Two of these carry the front wheels of a 2,000 kg workshop crane and fold up for storage; 6,000 are needed a year. Distances run forwards from the hinge pin.

- Hinge pin: 16 mm, across a channel 72 mm wide inside, 45 mm above the channel's floor. The leg swings up 100 degrees about it.
- A second 16 mm pin at 250 locks the leg down. It has a long taper and is pushed in by hand.
- Caster at 1,443, under the leg: plate 96 x 56 mm, four M8 bolts at 76 x 28 mm, 120 mm high overall. It pushes up with 6 kN.
- The leg's top must stay under 220 mm from the floor.
- Behind the hinge pin, a fixed tube end stands 41.7 mm away.
- Oily concrete floors, indoors.

Bending ahead of the locking pin decides the section: 6 kN x 1,193 mm = 7.2 kN m. Box tube 70 x 70 x 5 in S355 has 24.2 cm³, so it sees about 295 MPa against a yield of 355. On the 120 mm caster its top is 190 mm from the floor.

The locking pin carries 6 x 1,443 / 250 = 34.6 kN, or 216 MPa of bearing in the two 5 mm walls. Its hole is 17 mm, the hinge's 16.5, which leaves the tapered pin room to find its way.

The heel ends 21 mm behind the hinge. Its lower corner swings on a radius of 41 mm, so it clears the floor at 45. The front end runs 52 mm past the caster's centre and stays open, so the nuts can be reached from inside the tube. The leg is sawn, drilled in a jig and powder coated.

CAD program (FreeCAD, mm):

```python
"""Leg, lying along x with its front end towards +x. The hinge pin is at x = 305, z = 0, on the tube's axis; take 305 off x for distances from the pin."""

import FreeCAD as App
import Part
from FreeCAD import Vector

TUBE = 70
LEG_TUBE = (TUBE, TUBE, 5)
TUBE_CORNER = 2  # outside radius, in walls
M16_HOLE, M8_HOLE = 16.5, 9
CASTER_INSET = 52
CASTER_BOLTS = [(x, y) for x in (-38, 38) for y in (-14, 14)]
HINGE_AT = 305
LOCK_AT = 555
LEG_TO = 1800
LOCK_HOLE = 17
LEG_HEEL = 21
LEG_CUT = (LEG_TUBE, HINGE_AT - LEG_HEEL, LEG_TO)


def across(width, x, z=0, d=M16_HOLE):
    """A hole along y through both walls."""
    return Part.makeCylinder(d / 2, width, Vector(x, -width / 2, z), Vector(0, 1, 0))


def caster_holes(x, z, wall):
    return [Part.makeCylinder(M8_HOLE / 2, wall, Vector(x + dx, y, z)) for dx, y in CASTER_BOLTS]


FRONT_CASTER = LEG_TO - CASTER_INSET


def rounded_bar(w, h, x0, x1, radius):
    bar = Part.makeBox(x1 - x0, w, h, Vector(x0, -w / 2, -h / 2))
    long_edges = [e for e in bar.Edges if abs(e.tangentAt(e.FirstParameter).x) > 0.9]
    return bar.makeFillet(radius, long_edges)


def box_tube(section, x0, x1):
    """Box tube along x."""
    w, h, wall = section
    outside = rounded_bar(w, h, x0, x1, TUBE_CORNER * wall)
    inside = rounded_bar(w - 2 * wall, h - 2 * wall, x0, x1, (TUBE_CORNER - 1) * wall)
    return outside.cut(inside)


holes = [
    across(TUBE, HINGE_AT),
    across(TUBE, LOCK_AT, d=LOCK_HOLE),
] + caster_holes(FRONT_CASTER, -TUBE / 2, LEG_TUBE[2])

result = box_tube(*LEG_CUT).cut(holes)
Part.show(result)
```
